This is the torso-side half of the cover on a classroom robot's upper arm; 120 are needed a year, and pupils will lean on it. Measure from the shoulder axis at the arm's middle plane, with x toward the torso and z up the hanging arm. The outer half meets it at x = 0 through a 4 mm strip, on an outline of 52 mm radius about the shoulder that tapers to 84 mm wide at z = -214. M6 screws with 8 mm shoulders enter flat seats at x = 40.8, z = -61 and -182, and at x = 12, y = ±43.6, z = -111. As the arm lifts 90 degrees, a shaft up to 32 mm wide turns about x = 12, z = 0, from pointing along x to pointing up. At the lower end a rubber boot 66.4 mm across turns ±80 degrees. The torso's side is at x = 55, with a 96 mm hole about the shoulder axis. Two rubber flaps, glued under this cover's crown, close the shaft's way out there and part as the arm lifts.

The cover carries no machine load but has to be light, smooth and removable, so I form it from ABS sheet, 2.2 mm thick as formed. The walls lean 3 degrees to leave the tool, and the outer edge has a 9 mm radius.

The flat face stands at x = 43. Its inside then rests on the seats at 40.8, and 12 mm remain to the torso for the screw heads and a seal. As the arm lifts, the crown dips 9 mm into the torso's hole, where it stays within 36 mm of the shoulder axis.

The shaft ends up pointing along the arm, so a closed hole will not do. A slot 38 mm wide runs from 38 mm below the axis up and out through the crown, with about 3 mm on each side of the shaft. It is routed after forming.

The lower end has a 68 mm hole, which leaves 0.8 mm all round the turning boot. Screw holes are 8.5 mm, so the 8 mm shoulders pass through and seat on the metal without squeezing the sheet.

The model, in CadQuery:

```python
"""Inner arm shell."""

import math
import cadquery as cq

DRAFT = 3
WALL = 2.2
ARM_SEAM = 4
COVER_HOLE = 8.5
INNER_HALF, OUTER_HALF, UPPER_R, UPPER_END, UPPER_END_HALF = 43, 41, 52, 214, 42
UPPER_CORNER = 15
SHELL_EDGE = 9  # edge radius
UPPER_PAIR_Z, UPPER_PAIR_X, UPPER_LOW_Z, UPPER_HIGH_Z = -111, 12, -182, -61
TWIST_HOLE = 68
BETWEEN = 38


def sin(degrees):
    return math.sin(math.radians(degrees))


def cos(degrees):
    return math.cos(math.radians(degrees))


def tan(degrees):
    return math.tan(math.radians(degrees))


def polar(radius, degrees):
    return cq.Vector(radius * cos(degrees), radius * sin(degrees))


def upper_arm_taper():
    foot = cq.Vector(UPPER_END_HALF - UPPER_CORNER, UPPER_CORNER - UPPER_END)
    return foot, math.degrees(math.asin((UPPER_R - UPPER_CORNER) / foot.Length) - math.atan2(foot.x, -foot.y))


def upper_arm_outline(inward):
    """The upper arm from the side, in y and z, set in by so much: round about the shoulder, tapering to the elbow."""
    radius, corner = UPPER_R - inward, UPPER_CORNER - inward
    foot, taper = upper_arm_taper()
    top = polar(radius, -taper)
    side, bend, end = (foot + polar(corner, a) for a in (-taper, -45, -90))
    return (
        cq.Workplane("YZ")
        .moveTo(top.x, top.y)
        .threePointArc((0, radius), (-top.x, top.y))
        .lineTo(-side.x, side.y)
        .threePointArc((-bend.x, bend.y), (-end.x, end.y))
        .lineTo(end.x, end.y)
        .threePointArc((bend.x, bend.y), (side.x, side.y))
        .close()
    )


def upper_arm_form(inward):
    """Half of the upper arm toward +x, solid, so far inside the skin."""
    return (
        upper_arm_outline(inward)
        .extrude(INNER_HALF - inward, taper=DRAFT)
        .faces(">X")
        .edges()
        .fillet(SHELL_EDGE - inward)
    )


def pair_seat(front):
    """The upper arm's +x half at its screw beside the seam; front is -1 or 1 along y."""
    _, taper = upper_arm_taper()
    y = (UPPER_R - UPPER_PAIR_X * tan(DRAFT) + UPPER_PAIR_Z * sin(taper)) / cos(taper)
    return cq.Plane(
        origin=(UPPER_PAIR_X, front * y, UPPER_PAIR_Z),
        normal=(tan(DRAFT), front * cos(taper), -sin(taper)),
    )


def shoulder_slot():
    """The way of the shoulder shaft through the inner half as the arm lifts."""
    return (
        cq.Workplane("YZ")
        .center(0, -38 + 110 / 2)
        .rect(BETWEEN, 110)
        .extrude(50)
        .edges("|X")
        .fillet(12)
    )


shell = (
    upper_arm_form(0)
    .cut(upper_arm_form(WALL))
    .cut(cq.Workplane("YZ").rect(3 * UPPER_R, 3 * UPPER_END).extrude(ARM_SEAM / 2))
    .cut(cq.Workplane("XY", origin=(0, 0, -UPPER_END)).circle(TWIST_HOLE / 2).extrude(7, both=True))
)

for seat in (
    cq.Workplane(pair_seat(1)),
    cq.Workplane(pair_seat(-1)),
    cq.Workplane("YZ", origin=(OUTER_HALF, 0, UPPER_LOW_Z)),
    cq.Workplane("YZ", origin=(INNER_HALF, 0, UPPER_HIGH_Z)),
):
    shell = shell.cut(seat.circle(COVER_HOLE / 2).extrude(5, both=True))

result = shell.cut(shoulder_slot())
```
